At the back of a dolly's motor can, this cap closes a tube 45 mm outside with a seat of 41.4 mm, 9 mm deep, and holes for M3 x 8 screws at 90, 210 and 330 degrees, 4 mm from the tube's end. It carries the motor's cable socket on its axis: an M8 thread 11 mm long with a flat 3.4 mm from the axis, a 10 mm flange inside and a 2 mm nut outside, beyond which the plug needs 6 mm of thread. The socket's 100 mm lead is plugged into the motor first and must coil inside, at a radius up to 12.3 mm, without being twisted as the cap goes on. Output is 500 a year.

A screwed-on cap would wind up the lead, so this one pushes straight in and is held by three radial M3 screws. It is turned from 6061 bar.

The spigot is 41.32 mm, a sliding fit, and 8 mm long, so it stops short of the seat's end and the cap's rim closes on the tube. A 28 mm hollow gives the coil its room. The wall round it is 6.7 mm thick and takes the M3 threads directly. With the tube's wall under the head, an 8 mm screw ends just short of the hollow.

The end wall is 3 mm: of the socket's 11 mm thread, 2 goes to the nut and 6 is left for the plug. The hole is D-shaped, 8.1 mm with its flat 3.5 mm from the axis, so the socket can't turn when the plug is tightened. The outer edge is rounded to 2 mm.

CAD program (FreeCAD, mm):

```python
"""Motor cap."""

import math

import FreeCAD as App
import Part
from FreeCAD import Vector

CHAMFER = 0.5
CAN_D = 45
MOTOR_CAP_T = 3
MOTOR_CAP_EDGE = 2
CAP_SEAT_D = 41.4
CAP_SPIGOT_L = 8
CAP_PLAY = 0.08
CAP_HOLLOW_D = 28
CAP_SCREW_Z = 4
CAP_SCREW_ANGLES = (90, 210, 330)
SOCKET_HOLE_D = 8.1
SOCKET_FLAT = 3.4


def bore(d, depth):
    return Part.makeCylinder(d / 2, depth, Vector(0, 0, 0), Vector(0, 0, -1))


def rims(part, z, *diameters):
    """The circular edges of these diameters at height z."""
    return [e for e in part.Edges if isinstance(e.Curve, Part.Circle) and abs(e.Curve.Center.z - z) < 1e-4 and abs(e.Curve.Axis.z) > 0.99 and any(abs(2 * e.Curve.Radius - d) < 1e-4 for d in diameters)]


def stack(*steps, z=0):
    """Round steps (diameter, length), one on the other."""
    cylinders = []
    for d, length in steps:
        cylinders.append(Part.makeCylinder(d / 2, length, Vector(0, 0, z)))
        z += length
    return cylinders[0].multiFuse(cylinders[1:]).removeSplitter()


def cap_screw_places(z):
    """z points out of the can."""
    out = App.Placement(Vector(CAN_D / 2, 0, z - CAP_SCREW_Z), App.Rotation(Vector(0, 1, 0), 90))
    return [App.Placement(Vector(0, 0, 0), App.Rotation(Vector(0, 0, 1), angle)) * out for angle in CAP_SCREW_ANGLES]


def socket_hole():
    """A D-hole, whose flat keeps the socket from turning."""
    r = SOCKET_HOLE_D / 2
    flat = SOCKET_FLAT + 0.1
    corner = 1.3
    # centre of the upper corner's arc, which touches the flat and the circle
    x = flat - corner
    y = math.sqrt((r - corner) ** 2 - x ** 2)
    angle = math.atan2(y, x)
    end_x, end_y = r * math.cos(angle), r * math.sin(angle)
    mid_x = x + corner * math.cos(angle / 2)
    mid_y = y + corner * math.sin(angle / 2)
    edges = [
        Part.LineSegment(Vector(flat, -y, 0), Vector(flat, y, 0)).toShape(),
        Part.Arc(Vector(flat, y, 0), Vector(mid_x, mid_y, 0), Vector(end_x, end_y, 0)).toShape(),
        Part.Arc(Vector(end_x, end_y, 0), Vector(-r, 0, 0), Vector(end_x, -end_y, 0)).toShape(),
        Part.Arc(Vector(end_x, -end_y, 0), Vector(mid_x, -mid_y, 0), Vector(flat, -y, 0)).toShape(),
    ]
    return Part.Face(Part.Wire(edges))


part = stack((CAP_SEAT_D - CAP_PLAY, CAP_SPIGOT_L), (CAN_D, MOTOR_CAP_T), z=-CAP_SPIGOT_L)
part = part.makeChamfer(CHAMFER, rims(part, -CAP_SPIGOT_L, CAP_SEAT_D - CAP_PLAY))
part = part.makeFillet(MOTOR_CAP_EDGE, rims(part, MOTOR_CAP_T, CAN_D))
part = part.cut(bore(CAP_HOLLOW_D, CAP_SPIGOT_L))
part = part.cut(socket_hole().extrude(Vector(0, 0, MOTOR_CAP_T)))
for place in cap_screw_places(0):
    part = part.cut(bore(3, (CAN_D - CAP_HOLLOW_D) / 2 + 1).transformed(place.toMatrix()))

result = part.removeSplitter()
Part.show(result)
```
